Carries the upright steering shaft of one robot wheel. Origin on the shaft's axis at the housing's lower face, z up, steering motor toward −x.

1. Bearings 25 x 37 x 7 mm at z 0 to 7 and z 79 to 86. The upper one's top 2 mm centres the gear case, which sits at z 84. A nut clamps both inner rings against a 28 mm spacer tube.
2. Four M6 screws pass up through housing and gear case into the robot's top plate, at (6, ±34) and (−28, ±34). Their heads, or a 2 mm sheet under them, bear at z 15.
3. A wheel cover hangs below on two M4 screws at (−19, ±23).
4. The motor, 36 mm across, stands alongside at x −41.25.
5. A skidding wheel pushes with 186 N at the floor, 186 mm below the origin.

Yearly need: 800.

Everything but the bearing seats, the room for the M6 heads and the 10 mm of M4 thread runs straight from bottom to top, and 800 pieces of 84 mm use 67 m of bar a year. That suits an extruded section in 6063-T6. The four 6.6 mm screw holes and the M4 core holes come with the die, so nobody drills 84 mm deep.

The section is a 45 mm tube with a 34 mm bore. It can't be much larger, since the motor passes 0.75 mm away. Ribs 6 mm thick reach out to 12 mm bosses for the M6 screws, and the cover's bosses sit on two of the same ribs.

Milling adds the seats at 36.98 mm, with 4 mm of wall round them. The side push puts 186 x 189.5 / 79 = 446 N on the upper bearing and 632 N on the lower. The upper seat is 0.1 mm deeper than the bearing needs. Its outer ring stands clear of the shoulder, so the nut can't load the balls.

The M6 bosses are cut back to z 15 for the heads.

The part in CadQuery (millimetres):

```python
"""Steering housing. Here z counts from the floor: the lower face, z 0 in the brief, is at 186."""

import math
import cadquery as cq

LEAD = 0.5  # lead-in chamfers
TIGHT = 0.02
CORE = {3: 2.5, 4: 3.3, 5: 4.2, 6: 5, 8: 6.8, 10: 8.5}
CLEAR = {3: 3.4, 4: 4.5, 5: 5.5, 6: 6.6, 8: 9}
STEER_BEARING = (25, 37, 7, 28.8, 33.2)  # 6805
HOUSING_Z, HOUSING_R, HOUSING_BORE, PORT_R, RIB = (186, 270), 22.5, 34, 6, 4
PORTS, PORT_SEAT = [(6, 34), (6, -34), (-28, 34), (-28, -34)], 15  # four long screws hang the drive under the top plate
COVER_PORTS, COVER_PORT_R, COVER_THREAD = [(-19, 23), (-19, -23)], 4.5, 10
STEER_BEARINGS_Z = (HOUSING_Z[0], 265)
STEER_FLOAT = 0.1


def posts(points, d, height):
    """Round posts standing on the level of the lower face."""
    return cq.Workplane("XY", origin=(0, 0, HOUSING_Z[0])).pushPoints(points).circle(d / 2).extrude(height)


def bearing_bore():
    """The through bore with a bearing seat and a lead-in at each end."""
    bottom, top = HOUSING_Z
    seat_r, lead_r = (STEER_BEARING[1] - TIGHT) / 2, STEER_BEARING[1] / 2
    lower_seat = bottom + STEER_BEARING[2]
    upper_seat = STEER_BEARINGS_Z[1] - STEER_FLOAT
    return (
        cq.Workplane("XZ")
        .polyline([
            (0, bottom),
            (lead_r + LEAD, bottom),
            (lead_r, bottom + LEAD),
            (seat_r, bottom + LEAD),
            (seat_r, lower_seat),
            (HOUSING_BORE / 2, lower_seat),
            (HOUSING_BORE / 2, upper_seat),
            (seat_r, upper_seat),
            (seat_r, top - LEAD),
            (lead_r, top - LEAD),
            (lead_r + LEAD, top),
            (0, top),
        ])
        .close()
        .revolve(360, (0, 0, 0), (0, 1, 0))
    )


height = HOUSING_Z[1] - HOUSING_Z[0]

housing = posts([(0, 0)], 2 * HOUSING_R, height)
for x, y in PORTS:
    length = math.hypot(x, y)
    rib = (
        cq.Workplane("XY", origin=(0, 0, HOUSING_Z[0]))
        .transformed(rotate=(0, 0, math.degrees(math.atan2(y, x))))
        .center(length / 2, 0)
        .rect(length, RIB + 2)
        .extrude(height)
    )
    housing = housing.union(rib)

housing = (
    housing
    .union(posts(PORTS, 2 * PORT_R, height))
    .union(posts(COVER_PORTS, 2 * COVER_PORT_R, height))
    .cut(posts(PORTS, CLEAR[6], height))
    .cut(posts(COVER_PORTS, CORE[4], height))
    .cut(bearing_bore())
    .cut(posts(PORTS, 2 * PORT_R + 1, PORT_SEAT))
    .cut(posts(COVER_PORTS, 4, COVER_THREAD))
)

result = housing
```
